This is the upper half of a toy robot's forearm, which holds the felt pen. Zero is the elbow axis at the seam with the lower half.

- Lower half: 10.2 mm wide, eyes 16.8 mm at the elbow and 18.6 mm at the pen; pegs 1.64 mm thick, 1.6 mm high, at 16, 42, 68 and 92 mm.
- Elbow: two 5 × 8 × 2 mm ball bearings, spanning heights -0.25 to 1.75 and 2.35 to 4.35. The arm above lies at 3.65, with a well 10.6 mm across up to 4.65.
- Pen: upright, 108 mm out, up to 10 mm thick.
- Sleeve round the pen: foot 12.64 mm across at 8, with a 24° toe 0.8 mm deeper. Another link turns on it above 10.65.
- Clamp: M4 screw at height 5.3, 58° clockwise from the arm's direction, with a 7 × 7 × 2.2 mm square nut.

Children tighten the screw to 0.3 N·m. 100,000 a year.

Tightened to 0.3 N·m, an M4 screw pushes with about 0.3 / (0.2 × 0.004) = 375 N. ABS threads would wear, so the steel nut takes it. The nut drops into a slot from above and bears on a front wall 1.9 mm thick. Shear round the nut is 375 / (3 × 7 × 1.9) = 9 MPa; bending of that wall still needs a test.

The pen's barrel has about 4 mm of wall round a 10.4 mm bore. A flat opposite the screw steadies the pen. The barrel's top is recessed 2.55 mm for the sleeve, with a deeper notch for its toe, and ends 0.1 mm under the turning link.

At the elbow, a 10.2 mm boss rises into the arm's well. The bearings press in from both ends with 0.04 mm interference, against a 0.6 mm rib.

It is injection moulded in ABS, with 1.5 mm walls along the arm. A slide forms the screw's hole.

The model, in CadQuery:

```python
"""Left forearm top. The pen's barrel takes pens to 10 mm; its full wall bears the thumbscrew's force."""

import math
import cadquery as cq

DRAFT = 0.7  # degrees, on posts, ribs and cores
LEAD_IN = 0.3
FIT = 0.1  # play between mouldings that nest
GATE_SUNK = 0.6  # room for the vestige of a gate beside a close fit
FORE_L = 108
LINK_W, LINK_T, LINK_WALL, LINK_ROUND, LINK_GAP, SEAM = 10.2, 6.7, 1.5, 3, 0.3, 0.15
HALF, LEVEL = LINK_T / 2, LINK_T + LINK_GAP
ELBOW_D = 16.8
HOLDER_D = 18.6
BEARING_OD = 8
BEARING_W = 2
OUTER_RING_D = 7.1
BEARING_GAP, BEARING_GRIP, BEARING_SUNK, BEARING_BOSS = 0.6, 0.04, 1, 10.2  # the forearm's boss for them dips into the outer arm
RACES = [HALF + LINK_GAP - BEARING_SUNK + k * (BEARING_W + BEARING_GAP) for k in (0, 1)]  # where the bearings begin, from the outer arm's seam
FORE_PEGS = [16, 42, 68, 92]
SLEEVE_D = 12.8
SLEEVE_BORE = 10.4
SLEEVE_FOOT = 8
PEN_SEAT = 5
TOE_H, TOE_ARC, TOE_PLAY = 0.8, 24, 6  # the sleeve's toe carries its gate, and hangs in a deeper notch of the barrel; arc and play in degrees
CLAMP_TURN, CLAMP_Z, CLAMP_REACH, CLAMP_W, CLAMP_CORNER = -58, 5.3, 12, 11, 1
STUD_HOLE = 4.3
NUT_W, NUT_T, NUT_FACE = 7, 2.2, 10  # DIN 562 M4 square nut, which bears on the front wall of its slot


def sin(a):
    return math.sin(math.radians(a))


def cos(a):
    return math.cos(math.radians(a))


def tan(a):
    return math.tan(math.radians(a))


def turned(x, *points):
    """A profile of (radius, z) revolved about the upright axis at x."""
    return cq.Workplane("XZ", origin=(x, 0, 0)).polyline(points).close().revolve(360, (0, 0, 0), (0, 1, 0))


def neck(d, inset=0.0):
    """The ends of the blend between a bar and its round eye: on the bar, then on the eye, from the eye's centre."""
    r, blend, y = d / 2 - inset, 2 + inset, LINK_W / 2 - inset
    x = math.sqrt((r + blend) ** 2 - (y + blend) ** 2)
    k = r / (r + blend)
    return x, y, k * x, k * (y + blend)


BARREL_TOP = 2 * LEVEL - HALF - FIT
SLEEVE_FOOT_D = SLEEVE_D - 0.16

# the upper half of the forearm's shell
bx, by, ex, ey = neck(ELBOW_D)
hx, _, px, py = neck(HOLDER_D)
arm = (
    cq.Workplane("XY")
    .moveTo(bx, -by)
    .lineTo(FORE_L - hx, -by)
    .tangentArcPoint((FORE_L - px, -py), relative=False)
    .tangentArcPoint((FORE_L - px, py), relative=False)
    .tangentArcPoint((FORE_L - hx, by), relative=False)
    .lineTo(bx, by)
    .tangentArcPoint((ex, ey), relative=False)
    .tangentArcPoint((ex, -ey), relative=False)
    .tangentArcPoint((bx, -by), relative=False)
    .close()
    .extrude(HALF)
    .faces(">Z").edges().fillet(LINK_ROUND)
    .faces("<Z").edges().chamfer(SEAM)
)

bx, by, ex, ey = neck(ELBOW_D, LINK_WALL)
room_end = FORE_L - HOLDER_D / 2 - 0.3
room = (
    cq.Workplane("XY")
    .moveTo(bx, -by)
    .lineTo(room_end, -by)
    .lineTo(room_end, by)
    .lineTo(bx, by)
    .tangentArcPoint((ex, ey), relative=False)
    .tangentArcPoint((ex, -ey), relative=False)
    .tangentArcPoint((bx, -by), relative=False)
    .close()
    .extrude(HALF - LINK_WALL)
    .faces(">Z").edges("not |Y").fillet(LINK_ROUND - LINK_WALL)
)
arm = arm.cut(room)

# the holes for the lower half's pegs
pegs = [(x, 0) for x in FORE_PEGS]
arm = arm.union(cq.Workplane("XY").pushPoints(pegs).circle(3.6 / 2).extrude(HALF - LINK_WALL))
arm = arm.cut(cq.Workplane("XY").pushPoints(pegs).circle(1.7 / 2).extrude(2))

# the seats of the elbow's bearings; a rib lies between the outer rings
outer, inner = LEVEL - RACES[0], LEVEL - RACES[1] - BEARING_W
seat, ring = (BEARING_OD - BEARING_GRIP) / 2, OUTER_RING_D / 2
arm = arm.union(cq.Workplane("XY", origin=(0, 0, inner)).circle(BEARING_BOSS / 2).extrude(outer - inner))
arm = arm.cut(
    turned(
        0,
        (0, inner),
        (seat + LEAD_IN, inner),
        (seat, inner + LEAD_IN),
        (seat, inner + BEARING_W),
        (ring, inner + BEARING_W),
        (ring, outer - BEARING_W),
        (seat, outer - BEARING_W),
        (seat, outer - LEAD_IN),
        (seat + LEAD_IN, outer),
        (0, outer),
    )
)

# the pen's barrel
barrel = (HOLDER_D - 0.3) / 2
arm = arm.union(
    turned(
        FORE_L,
        (0, 2 * SEAM),
        (barrel + (BARREL_TOP - 2 * SEAM) * tan(DRAFT), 2 * SEAM),
        (barrel, BARREL_TOP),
        (0, BARREL_TOP),
    )
)

# the nut's boss
holder = cq.Plane((FORE_L, 0, 0), (cos(CLAMP_TURN), sin(CLAMP_TURN), 0), (0, 0, 1))  # x along the thumbscrew
sections = [
    cq.Sketch()
    .rect(CLAMP_REACH - 2 * z * tan(DRAFT), CLAMP_W - 2 * z * tan(DRAFT))
    .vertices()
    .fillet(CLAMP_CORNER)
    .moved(cq.Location(cq.Vector(0, 0, z)))
    for z in (2 * SEAM, BARREL_TOP)
]
arm = arm.union(cq.Workplane(holder).center(CLAMP_REACH / 2, 0).placeSketch(*sections).loft())

core = turned(
    FORE_L,
    (0, 0),
    (SLEEVE_BORE / 2, 0),
    (SLEEVE_BORE / 2 + BARREL_TOP * tan(DRAFT), BARREL_TOP),
    (0, BARREL_TOP),
)
# the flat that the pen is clamped against
flat = cq.Workplane(holder).center(-PEN_SEAT - 2, 0).box(4, 8, BARREL_TOP, centered=(True, True, False))
arm = arm.cut(core.cut(flat))

# the seat of the sleeve's foot, and the notch for its toe
foot = (SLEEVE_FOOT_D + FIT) / 2
arm = arm.cut(
    turned(
        FORE_L,
        (0, SLEEVE_FOOT),
        (foot, SLEEVE_FOOT),
        (foot, BARREL_TOP - LEAD_IN),
        (foot + LEAD_IN, BARREL_TOP),
        (0, BARREL_TOP),
    )
)
arc = TOE_ARC + TOE_PLAY
start = CLAMP_TURN + 90 - arc / 2
toe_bottom = SLEEVE_FOOT - TOE_H - GATE_SUNK
toe = (
    cq.Workplane(cq.Plane((FORE_L, 0, 0), (cos(start), sin(start), 0), (sin(start), -cos(start), 0)))
    .polyline(
        [
            ((SLEEVE_BORE - 1) / 2, SLEEVE_FOOT),
            ((SLEEVE_BORE - 1) / 2, toe_bottom),
            (foot, toe_bottom),
            (foot, SLEEVE_FOOT),
        ]
    )
    .close()
    .revolve(arc, (0, 0, 0), (0, 1, 0))
)
arm = arm.cut(toe)

# the nut's slot
depth = BARREL_TOP - (CLAMP_Z - NUT_W / 2)
grow = 2 * depth * tan(DRAFT)
slot = (
    cq.Workplane(holder)
    .workplane(offset=BARREL_TOP)
    .center(NUT_FACE - NUT_T / 2, 0)
    .rect(NUT_T + 0.02 + grow, NUT_W + FIT + grow)
    .extrude(-depth, taper=DRAFT)
)
arm = arm.cut(slot)

# the thumbscrew's hole
CLAMP = cq.Plane((FORE_L, 0, CLAMP_Z), (0, 0, 1), (cos(CLAMP_TURN), sin(CLAMP_TURN), 0))  # on the left forearm: z along the thumbscrew
arm = arm.cut(cq.Workplane(CLAMP).circle(STUD_HOLE / 2).extrude(CLAMP_REACH + 1))

result = arm
```
